The roof of our forklift's overhead guard needs a rear cross member. It joins two roof rails whose inner faces are 988.4 mm apart, and everything on it is welded or screwed to it:

- the ends of seven upright slats, 9.5 mm thick and 48 mm high, on its front face at a pitch of 124 mm
- the flat base of a lidar stand on top, in the middle
- a round lamp arm on its rear face, 330 mm right of the middle
- two tail lamps on its rear face, 440 mm to each side, each with one M6 screw at mid-height

Take half of a 3,500 kg load resting on the roof, 17 kN spread along the member. The rails are 57 mm deep, and it shouldn't stand out above or below them. Yearly need: 120.

Flat faces on three sides, for slats, stand and lamps, call for a square tube. I use S355 box tube of 50.8 mm with 6.35 mm walls, sawn square to 988.4 mm so that it fits between the rails. It is less deep than they are.

Taken as resting freely on the rails, the tube sees 17,200 N x 988 mm / 8 = 2.1 kN m. Its section modulus is 13,800 mm³, so the stress is about 154 MPa, 43 % of yield. The drop test decides the rest.

The front face is flat over 35 mm of its height, and there the slats' ends are welded along both sides. The tail lamps need only two M6 threads, tapped straight into the rear wall; it is a full screw diameter thick and needs no inserts. Nothing else is cut into the tube.

The part in build123d (millimetres):

```python
"""Rear cross tube."""

from math import radians, sin, tan
from build123d import *

CUT = Mode.SUBTRACT
AFT = (-1, 0, 0)
RIGHT = (0, -1, 0)
UP = (0, 0, 1)
SIDES = (-1, 1)  # copy 1 is on the right, copy 2 on the left


def on(frames, places):
    return [f * p for f in frames for p in places]


PILLAR_OUT, PILLAR_W, PILLAR_WALL, PILLAR_CORNER = 545, 50.8, 6.35, 8
PILLAR_IN = PILLAR_OUT - PILLAR_W
ROOF_Z = 2304
REAR_TUBE_X = -1571
TAIL_LAMPS = [Plane((REAR_TUBE_X - PILLAR_W / 2, s * 440, ROOF_Z), x_dir=UP, z_dir=AFT).location for s in SIDES]


def outline(points, plane=Plane.XY):
    """A sketch through (u, v) or (u, v, corner radius)."""
    corners, count = [], len(points)
    for k, p in enumerate(points):
        here = Vector(p[0], p[1])
        if len(p) < 3 or not p[2]:
            corners.append((here, None, here))
            continue
        back, ahead = ((Vector(*points[j % count][:2]) - here).normalized() for j in (k - 1, k + 1))
        half = radians(back.get_angle(ahead)) / 2
        reach = p[2] / tan(half)
        corners.append((here + back * reach, here + (back + ahead).normalized() * (p[2] / sin(half) - p[2]), here + ahead * reach))
    edges = []
    for k, (start, middle, end) in enumerate(corners):
        if middle is not None:
            edges.append(Edge.make_three_point_arc(start, middle, end))
        if (corners[(k + 1) % count][0] - end).length > 1e-6:
            edges.append(Edge.make_line(end, corners[(k + 1) % count][0]))
    return plane * Face(Wire(edges))


def rectangle(u0, u1, v0, v1, r=0):
    return [(u0, v0, r), (u1, v0, r), (u1, v1, r), (u0, v1, r)]


def holes(places, d, depth):
    """Holes from each place down its z."""
    with Locations(*places):
        Cylinder(d / 2, depth, align=(Align.CENTER, Align.CENTER, Align.MAX), mode=CUT)


def box_section(deep, plane):
    """Guard tube, deep along the plane's x."""
    wires = [outline(rectangle(-deep / 2 + t, deep / 2 - t, -PILLAR_W / 2 + t, PILLAR_W / 2 - t, PILLAR_CORNER - t), plane).outer_wire() for t in (0, PILLAR_WALL)]
    return Face(wires[0], wires[1:])


def cross_tube(half=PILLAR_IN):
    extrude(box_section(PILLAR_W, Plane.XZ.offset(-half)), amount=2 * half, dir=RIGHT)


at = Pos(-REAR_TUBE_X, 0, -ROOF_Z)
with BuildPart() as p:
    cross_tube()
    holes(on([at], TAIL_LAMPS), 6, 10)

result = p.part
```
